Four cables leave the rear of a metal plug housing as one bundle, and this piece anchors and protects them there. Datum: the bundle's axis, with y from the plug's tip. Sizes in mm.
- Cables: 4.2 in diameter, two by two, 8.4 square; the middle and the roots of the four outer grooves are already filled with hot melt, to 7 square. Bend radius at least 21.
- Housing: a two-part groove 12.6 wide and 11.1 high, y 66 to 68.6. Behind it an opening 10.6 wide and 10.2 high, to the rear face at y 71.4.
- Copper tape covers the bundle up to y 65.5.
- A pull tab's rails pass outside, 14.4 apart; its grip starts at y 107.
- A 90 N pull on the cables must reach the housing, not the solder.
- 0 to 70 °C, V-0. Tools with two side slides at most.
- Yearly need: 100,000.

The pull has to pass from four soft jackets into metal. I mould V-0 TPU directly over the jackets, which grips all four without a clamp or an extra part.

A flange 12 x 10.8 mm and 2.2 mm long sits in the housing's groove. Beside the 10.6 mm opening it bears on 2 x 0.7 x 10.8 = 15 mm², so 90 N gives about 6 MPa.

The body is a 10.2 mm square with 3 mm corners, 0.9 mm thick over the outermost jackets. It ends at y 105, 33.6 mm behind the housing, and stays clear of the tab's rails and grip. Its rear edge is rounded by 0.4 mm.

A plain body would not hold the cables to their 21 mm bend radius: with its full section to the end, a side pull can kink them at the square edge of its mouth. So this one runs on to y 105, 2 mm short of the tab's grip, and has slots 0.9 mm wide behind the housing, down to the jackets, every 4.6 mm on each of its four sides, those above and below in turn with those at the sides. Each slot runs on round the corners to the jackets' widest line, so that two opposite slots leave only a web 4.2 mm wide on each of the other two sides. In a bend square to one side they close at a radius of about 5.1 x 4.6 / 0.9 = 26.1 mm on the bundle's axis, or 26.1 - 4.2 = 21.9 mm on the inside of the inner cables; the bend under a side pull is still to be measured.

A diagonal pull still misses the 21 mm. It closes the slots of both directions together, at about 26.1 / 1.414 = 18.5 mm on the axis. The inside of the innermost cable lies 2.1 x 1.414 + 2.1 = 5.1 mm nearer, at 13.4 mm. Before the boot is made, its slots must be narrowed to 0.6 mm: a diagonal bend then stops at 5.1 x 4.6 / 0.6 / 1.414 = 27.7 mm on the axis, or 27.7 - 5.1 = 22.6 mm on the inside of that cable.

The mould must seal on the grooves between the jackets at both ends, and on the jackets at every slot. Its two halves close the upper and lower grooves and shape the slots there, and two slides do the same at the sides, which is all the tooling limit allows.

CAD program (CadQuery, mm):

```python
"""QSFP boot."""

import cadquery as cq

CABLE_D = 4.2
Q_BUNDLE_Y = 60
Q_BOOT = 10.2
Q_BOOT_R = 3
Q_BOOT_END = 105
Q_FLANGE = (66.2, 68.4)
Q_FLANGE_W = 12
Q_FLANGE_H = 10.8
Q_FILLER = 7
Q_SLOTS = 14
Q_SLOT_Y = 73  # middle of the first
Q_SLOT_W = 0.9
Q_SLOT_PITCH = 2.3


def rod(width, r, y0, y1, height=None):
    """A rounded square along y."""
    return (
        cq.Workplane("XZ", origin=(0, y1, 0))
        .rect(width, height or width)
        .extrude(y1 - y0)
        .edges("|Y")
        .fillet(r)
    )


def make_cable_bundle():
    """Four jackets, bedded in hot melt that closes the middle and the roots of the grooves against the boot's melt"""
    jackets = (
        cq.Sketch()
        .rect(Q_FILLER, Q_FILLER)
        .rarray(CABLE_D, CABLE_D, 2, 2)
        .circle(CABLE_D / 2)
        .reset()
        .clean()
    )
    y1 = Q_BOOT_END + 0.5
    return cq.Workplane("XZ", origin=(0, y1, 0)).placeSketch(jackets).extrude(y1 - Q_BUNDLE_Y)


boot = (
    rod(Q_BOOT, Q_BOOT_R, Q_FLANGE[0], Q_BOOT_END)
    .faces(">Y")
    .edges()
    .fillet(0.4)
    .union(rod(Q_FLANGE_W, 1, *Q_FLANGE, height=Q_FLANGE_H))
    .cut(make_cable_bundle())
)

# Slots above and below, and at the sides between them, as far as the jackets' widest line
for n in range(Q_SLOTS):
    slots = (
        cq.Workplane("XZ", origin=(0, Q_SLOT_Y + n * Q_SLOT_PITCH + Q_SLOT_W / 2, 0))
        .rarray(1, Q_BOOT + CABLE_D, 1, 2)
        .rect(2 * Q_BOOT, Q_BOOT)
        .extrude(Q_SLOT_W)
    )
    boot = boot.cut(slots.rotate((0, 0, 0), (0, 1, 0), 90 * n))

result = boot
```
